- Driven by air at both ends, it turns a pinion; 20,000 a year.
- Datum: piston axis and mid-length. Bore 25 mm; cylinder 121 mm long; travel ±17.4 mm.
- Pinion: 14 teeth, module 1.5, 20 degrees, shift 0.5, axis 20 mm from this one. Its window in the bore reaches 11.2 mm either side of mid-cylinder; seals and guide rings must stay clear.
- Force: 294 N a piston at 0.6 MPa; 589 N on the end face from a 5 mm rod and its 11.6 mm stop face, 1 mm off-centre.
- Carried at each end: guide ring 22 mm bore, 4 mm wide; lip seal 19 mm bore, 2.6 mm wide; washer 14.2 mm bore, 1.52 mm thick; push-on clip for a 14 mm shaft.
- Magnet disc 6 x 3 mm, poles along the stroke, opposite the pinion. Outside switches must sense it.
- Greased, inside the cylinder.

The switches have to see the magnet, so the piston should be non-magnetic. Cold-drawn 303 nearly is, and it turns freely. Its 230 HB is modest for teeth: I estimate 440 to 540 MPa on the flanks against about 570, so wear needs a test.

The length is 86 mm, the cylinder less the travel. The body is 24.5 mm across, so only the rings and seals touch the bore. The ring grooves start 31 mm from the middle and come no nearer than 13.6 mm to mid-cylinder, clear of the window. Outside them a 19 mm step takes the seal and a 14 mm spigot the washer and clip. Both ends are alike, so they are turned the same way.

The rack is cut in a flat 10.25 mm from the axis, with 11 gaps at 4.71 mm pitch. On the back, a slot of 8 x 3.3 mm holds the magnet on edge, with room for glue.

The part in build123d (millimetres):

```python
"""Rack piston."""

import math
from build123d import *

BORE_X = 20
EDGE = 0.3
LEAD = 0.5
MODULE, TEETH, SHIFT, PRESSURE_ANGLE, BACKLASH = 1.5, 14, 0.5, 20, 0.06
PITCH_R = MODULE * TEETH / 2
RACK_LINE = BORE_X - PITCH_R - MODULE * SHIFT  # from the piston's axis
RACK_PITCH, RACK_GAPS = math.pi * MODULE, 11
RACK_HALF = 29.8  # half the flat's length: its ends stay clear of the pinion's teeth, even 1.3 mm past full travel
PISTON_D, PISTON_HALF = 24.5, 43
WEAR_AT = 31
WEAR_W = 4
WEAR_ID = 22
WEAR_PLAY = 0.2
SEAL_AT = 36.6
SEAL_ROOM = 3
SEAL_ID = 19
SPIGOT_AT, SPIGOT_D = SEAL_AT + SEAL_ROOM, 14
MAGNET_D = 6
MAGNET_TOP = 12
MAGNET_SLOT_L, MAGNET_SLOT_W = 8, 3.3  # with room for the glue on both faces


def tan(degrees):
    return math.tan(math.radians(degrees))


def turned(profile):
    """The solid that a list of (radius, z) sweeps about z."""
    with BuildPart(mode=Mode.PRIVATE) as solid:
        with BuildSketch(Plane.XZ):
            with BuildLine():
                Polyline(*profile, close=True)
            make_face()
        revolve(axis=Axis.Z)
    return solid.part


def piston_half():
    """(radius, z) from the piston's middle to its end: wear ring groove, seal step, spigot."""
    r, groove_end = PISTON_D / 2, WEAR_AT + WEAR_W + WEAR_PLAY
    return [(r, WEAR_AT), (WEAR_ID / 2, WEAR_AT), (WEAR_ID / 2, groove_end), (r, groove_end), (r, SEAL_AT - EDGE), (r - EDGE, SEAL_AT), (SEAL_ID / 2, SEAL_AT),
            (SEAL_ID / 2, SPIGOT_AT - LEAD), (SEAL_ID / 2 - LEAD * tan(30), SPIGOT_AT), (SPIGOT_D / 2, SPIGOT_AT), (SPIGOT_D / 2, PISTON_HALF - LEAD), (SPIGOT_D / 2 - LEAD, PISTON_HALF)]


half = piston_half() + [(0, PISTON_HALF)]
blank = turned([(r, -z) for r, z in half[::-1]] + half)
tip, root = RACK_LINE + MODULE, RACK_LINE - 1.25 * MODULE
floor_w = RACK_PITCH / 2 + BACKLASH - 2.5 * MODULE * tan(PRESSURE_ANGLE)
with BuildPart() as piston:
    add(blank)
    with BuildSketch(Plane.XZ):
        with Locations((tip, 0)):
            Rectangle(PISTON_D, 2 * RACK_HALF, align=(Align.MIN, Align.CENTER))
        with Locations((root, 0)):
            with GridLocations(0, RACK_PITCH, 1, RACK_GAPS):
                Trapezoid(floor_w + 2 * (tip - root) * tan(PRESSURE_ANGLE), tip - root, 90 - PRESSURE_ANGLE, rotation=90, align=(Align.CENTER, Align.MAX))
    extrude(amount=PISTON_D, both=True, mode=Mode.SUBTRACT)
    with BuildSketch(Plane.YZ.offset(MAGNET_D - MAGNET_TOP)):
        SlotOverall(MAGNET_SLOT_L, MAGNET_SLOT_W)
    extrude(amount=-PISTON_D, mode=Mode.SUBTRACT)

result = piston.part
```
